A piston carrying strong magnets runs in a 22.2 mm stainless bore, and its 21.5 mm steel poles must never rub the wall. This ring guides one end of it, at speeds up to 400 mm/s and temperatures from 20 to 60 °C. Its place is a step on the piston, 19 mm across and 7 mm long, between a 21.8 mm shoulder and the first pole, which is added afterwards and closes the step. Lubrication is the grease put in at assembly. The slide uses two, which makes 2,000 a year.

Acetal runs on stainless with little grease and doesn't score it. The ring is 22.08 mm outside, 0.06 mm clear all round, while the poles have 0.35 mm, so the ring touches long before they do. It fits the 19 mm step and is 6.8 mm long, which leaves 0.2 mm endwise so that the pole doesn't clamp it.

Heat decides the slit. From 20 to 60 °C a closed acetal ring would grow by 22 x 0.00011 x 40 = 0.10 mm across and use up nearly all of its 0.12 mm clearance. With a 1.5 mm slit, a ring that does touch the bore only narrows its slit, by 0.28 mm at most, and can't seize. It is turned from rod and slit on the mill.

The part in CadQuery (millimetres):

```python
"""Wear ring."""

import cadquery as cq

BORE = 22.2  # 7/8 in
WEAR_D, WEAR_SEAT, WEAR_L, WEAR_PLAY, WEAR_SPLIT = BORE - 0.12, 19, 7, 0.2, 1.5

result = (
    cq.Workplane("XY")
    .circle(WEAR_D / 2)
    .circle(WEAR_SEAT / 2)
    .extrude(WEAR_L - WEAR_PLAY)
    .cut(cq.Workplane("XY").box(WEAR_D, WEAR_SPLIT, WEAR_L, centered=(False, True, False)))
)
```
